The power for a small walking toy, wound by a child's fingers. It lives in a round barrel of 12.0 mm bore with 2.6 mm of height, round an arbor of 4.0 mm diameter.

The arbor has a notch about 1 mm deep with a rounded nose to catch on. The barrel's wall is 0.8 mm thick and has four gaps, each with one sloping face, a quarter turn apart. Walking takes about 2 N mm at the arbor, or 4 if the oil is gone. We want six turns or more of useful run, and something over 5 N mm at full wind. If the child goes on winding, the spring must let go by 10 N mm without damage and catch again by itself. It is pushed in already coiled, at any angle, and must find both its catches within one turn. Life is 1,000 windings, in damp rooms. 200,000 a year.

Height fixes the width: 2.5 mm strip in 2.6 mm. Thickness and length then set torque and turns. Strip 0.1 mm thick and about 420 mm long gains 0.59 N mm a turn, so from 5.6 N mm at full wind it gives (5.6 − 2) / 0.59 = 6 turns before walking stops. The stress at full wind is 5.6 / (2.5 × 0.1² / 6) = 1,340 MPa. That calls for 301 stainless rolled to spring temper, about 1,900 MPa tensile, which also stands damp rooms without plating. Ordinary full-hard strip, at about 1,280 MPa, would take a set. The 1,000 windings are still to be tested.

The strip is coiled by bending. One and a half close coils hug the arbor and end in a hook of 0.6 mm radius, turned 120 degrees, which drops into the notch as the arbor first turns.

The program draws the strip twice: `free_spring` is the shape to coil, and `result` shows it part wound in its barrel. Coiled like `result`, its eye would lie 0.01 mm clear of the arbor and wouldn't grip. Full wind packs about 21 coils, so a strip coiled to those 17 would also reach only 4 × 0.59 = 2.4 N mm. In the free shape the eye is curled to 1.85 mm radius, so that it grips the arbor and presses the hook into the notch. The outer half coil is left nearly straight, at about 48 mm radius, to press the toe into a gap. The coils between are opened out until the spring, out of its barrel, rests 5.6 / 0.59 = 9.5 turns short of full wind. Full wind then bends them all by the same amount, so none is stressed above the rest.

The outer end is only a toe, bent 75 degrees with 0.35 mm of straight. It bears on a gap's sloping face. Pulled too hard, it slides out and clicks into the next gap, so it needs no rivet or eye.

The model, in CadQuery:

```python
"""Mainspring, as it is coiled and as it lies part wound in its barrel. The arbor's axis is z, and the barrel's floor is at z = 1.2."""

from math import cos, radians, sin
import cadquery as cq


def polar(start, length, angle):
    return (start[0] + length * cos(radians(angle)), start[1] + length * sin(radians(angle)))


PLAY = 0.05  # at each edge of the strip
CASE_WALL = 0.8
PARTITION_X = 0.4
SPRING_FLOOR = PARTITION_X + CASE_WALL
ARBOR_R = 2.0
BARREL_R = 6.0
STRIP = 0.1
STRIP_WIDTH = 2.5
COILS = 17  # as it lies part wound
EYE_COILS = 1.5
EYE_FREE_R = 1.85  # tighter than the arbor, so that the eye grips it
REST_TURNS = 9.5  # from rest, out of the barrel, to full wind
COIL_GAP = 0.03
HOOK_R, HOOK_ANGLE = 0.6, 120
TOE_ANGLE, TOE_LENGTH = 75, 0.35
COIL_R = (ARBOR_R + STRIP / 2 + 0.01, BARREL_R - STRIP / 2 - COIL_GAP)  # of the first and the last coil


def spring_line():
    """The strip's middle line from the inner hook to the toe: start, heading and (angle, radius) of each bend."""
    (first, last), close, rest = COIL_R, round(2 * EYE_COILS), round(2 * (COILS - EYE_COILS))
    crossings = [first + k * (STRIP + COIL_GAP) / 2 for k in range(close + 1)]  # where the strip crosses the x axis
    crossings += [crossings[-1] + (last - crossings[-1]) * (k + 1) / rest for k in range(rest)]
    bends = [(-HOOK_ANGLE, HOOK_R), *[(-180, (a + b) / 2) for a, b in zip(crossings, crossings[1:])], (TOE_ANGLE, HOOK_R)]
    return polar((first - HOOK_R, 0), HOOK_R, HOOK_ANGLE), HOOK_ANGLE - 90, bends


def free_line():
    """The middle line of the shape to coil. Each bend keeps the length of strip that it has in spring_line."""
    _, heading, (hook, *coils, toe) = spring_line()
    radii, close = [radius for _, radius in coils], round(2 * EYE_COILS)
    opening = 2 * REST_TURNS / sum(radii[close:])  # the curvature that full wind adds, the same all along
    free = [radius - COIL_R[0] + EYE_FREE_R for radius in radii[:close]]
    for k in range(close, len(radii) - 1):
        packed = ((ARBOR_R + STRIP / 2) ** 2 + STRIP * (sum(radii[:k]) + radii[k] / 2)) ** 0.5  # radius at full wind
        free.append(1 / (1 / packed - opening))
    free.append(1 / (1 / radii[-1] - opening))  # the outer half coil, which stays by the barrel's wall
    bends = [hook, *[(-180 * radius / loose, loose) for radius, loose in zip(radii, free)], toe]
    return polar((EYE_FREE_R - HOOK_R, 0), HOOK_R, HOOK_ANGLE), heading, bends


def make_mainspring(free=False):
    point, heading, bends = free_line() if free else spring_line()
    # each face of the strip: its start, then the middle and the end of each arc
    faces = [[polar(point, way * STRIP / 2, heading + 90)] for way in (-1, 1)]
    for angle, radius in bends:
        turn = 90 if angle > 0 else -90
        centre = polar(point, radius, heading + turn)
        for way, face in zip((-1, 1), faces):
            r = radius - way * STRIP / 2 * turn / 90
            face.append(polar(centre, r, heading - turn + angle / 2))
            face.append(polar(centre, r, heading - turn + angle))
        point, heading = polar(centre, radius, heading - turn + angle), heading + angle
    tail = [polar(face[-1], TOE_LENGTH, heading) for face in faces]

    out, back = faces[0], faces[1][::-1]
    spring = cq.Workplane("XY", origin=(0, 0, SPRING_FLOOR + PLAY)).moveTo(*out[0])
    for middle, end in zip(out[1::2], out[2::2]):
        spring = spring.threePointArc(middle, end)
    spring = spring.lineTo(*tail[0]).lineTo(*tail[1]).lineTo(*back[0])
    for middle, end in zip(back[1::2], back[2::2]):
        spring = spring.threePointArc(middle, end)
    return spring.close().extrude(STRIP_WIDTH)


free_spring = make_mainspring(free=True)  # the shape to coil
result = make_mainspring()  # as it lies part wound
```
